The plate joins four rail blocks, a ball-nut bracket and two load arms into one lift carriage. Datum: its centre, on the plane of the blocks' faces.
- Blocks at (±100, ±56), each with M5 threads 6 mm deep, 32 mm across by 36 mm up.
- Nut bracket in the same plane, 72 × 40 mm, centred, M6 threads at 54 × 20 mm.
- Arms against both sides at x ±126, with holes for M6 at heights −56, 0 and 56, 6 mm in front of the plane.
- A fixed panel stands 16.5 mm in front of the plane.
- At the ends of the stroke, end buffers stand 98 mm above and below centre, 6 mm in front of the plane. They should be met 2 mm later.

One arm can carry 380 N, 95 mm in front of the plane. The plate travels with the load, so weight counts. 600 a year.

Four blocks on two rails need one flat face, and the plate moves, so I mill it from 12 mm 6061 tooling plate, which comes flat.

It is 252 mm wide to meet both arms and 192 mm high, which leaves 2 mm to each buffer. The arms screw into its edges with M6 threads 16 mm deep, leaving 3 mm of metal each side of the thread. An arm's 380 N acts 89 mm from that screw line, 34 N m. The outer screws, 112 mm apart, take it with about 300 N each.

Only 4.5 mm remains to the panel, so every screw head is sunk: 5.5 mm deep for M5 and 6.5 mm for M6. At least 5.5 mm of plate stays under each head.

Two windows of 120 × 42 mm save weight between the blocks. They leave a 70 mm band across the middle, where the nut bracket pushes.

CAD program (build123d, mm):

```python
"""Carriage plate. The brief's datum, its centre on the plane of the blocks' faces, lies at (0, 0, 304) here; z is up and the front faces -y."""

from functools import cache
from build123d import *

RAIL_X = 100
BLOCK_Z, BLOCK_HOLES = (248, 360), (32, 36)
CARRIAGE_T = 12
CARRIAGE_X = 126
CARRIAGE_Z = (208, 400)
CARRIAGE_MID = sum(CARRIAGE_Z) / 2
ARM_SCREW_Z = (BLOCK_Z[0], CARRIAGE_MID, BLOCK_Z[1])
NUT_BLOCK_SCREWS = (54, 20)
PITCH = {3: 0.5, 4: 0.7, 5: 0.8, 6: 1, 8: 1.25}
CLEAR = {3: 3.4, 4: 4.5, 5: 5.5, 6: 6.6, 8: 9}
UP = (0, 0, 1)
RIGHT = (1, 0, 0)
BACK = (0, 1, 0)
FRONT = (0, -1, 0)
UNDER = (Align.CENTER, Align.CENTER, Align.MAX)
CUT = Mode.SUBTRACT


def at(x, y, z, way=UP, across=None):
    """A place whose z points along way."""
    return Location(Plane((x, y, z), across or (BACK if abs(way[0]) > 0.9 else RIGHT), way))


def plane_y(y=0):
    """For a sketch in x and z at that y; it extrudes toward -y."""
    return Plane.XZ.offset(-y)


def grid(dx, dy, x=0, y=0):
    return [(x + a * dx / 2, y + b * dy / 2) for a in (-1, 1) for b in (-1, 1)]


def circles(d, centres):
    """Holes in the sketch."""
    with Locations(*centres):
        Circle(d / 2, mode=CUT)


def windows(w, h, r, centres):
    with Locations(*centres):
        RectangleRounded(w, h, r, mode=CUT)


def holes(d, depth, places):
    """Holes that go in from each place, against its z."""
    with Locations(*places):
        Cylinder(d / 2, depth, align=UNDER, mode=CUT)


def turned(*profile, mode=Mode.ADD):
    """Adds a round body about z from corners (diameter, z)."""
    with BuildSketch(Plane.XZ) as section:
        Polygon(*[(d / 2, z) for d, z in profile], align=None)
    revolve(section.sketch.faces(), Axis.Z, mode=mode)


@cache
def tap_shape(d, depth):
    core, floor = d - PITCH[d], -depth - 3 * PITCH[d]
    with BuildPart() as shape:
        turned((0, 0), (d, 0), (d, -depth), (core, -depth), (core, floor), (0, floor - 0.3 * core))
    return shape.part


def tapped(d, depth, places):
    """Blind threads, drilled three pitches deeper."""
    shape = tap_shape(d, depth)
    with Locations(*places):
        add(shape, mode=CUT)


BLOCK_SCREWS = [p for s in (-1, 1) for z in BLOCK_Z for p in grid(*BLOCK_HOLES, s * RAIL_X, z)]
BLOCK_COUNTERBORE, NUT_COUNTERBORE = 10, 11

with BuildPart() as plate:
    with BuildSketch(plane_y()):
        with Locations((0, CARRIAGE_MID)):
            RectangleRounded(2 * CARRIAGE_X, CARRIAGE_Z[1] - CARRIAGE_Z[0], 4)
        windows(120, 42, 10, [(0, z) for z in BLOCK_Z])
        circles(CLEAR[5], BLOCK_SCREWS)
        circles(CLEAR[6], grid(*NUT_BLOCK_SCREWS, 0, CARRIAGE_MID))
    extrude(amount=CARRIAGE_T)
    holes(BLOCK_COUNTERBORE, 5.5, [at(x, -CARRIAGE_T, z, FRONT) for x, z in BLOCK_SCREWS])
    holes(NUT_COUNTERBORE, 6.5, [at(x, -CARRIAGE_T, z, FRONT) for x, z in grid(*NUT_BLOCK_SCREWS, 0, CARRIAGE_MID)])
    tapped(6, 16, [at(s * CARRIAGE_X, -CARRIAGE_T / 2, z, (s, 0, 0)) for s in (-1, 1) for z in ARM_SCREW_Z])

result = plate.part
```
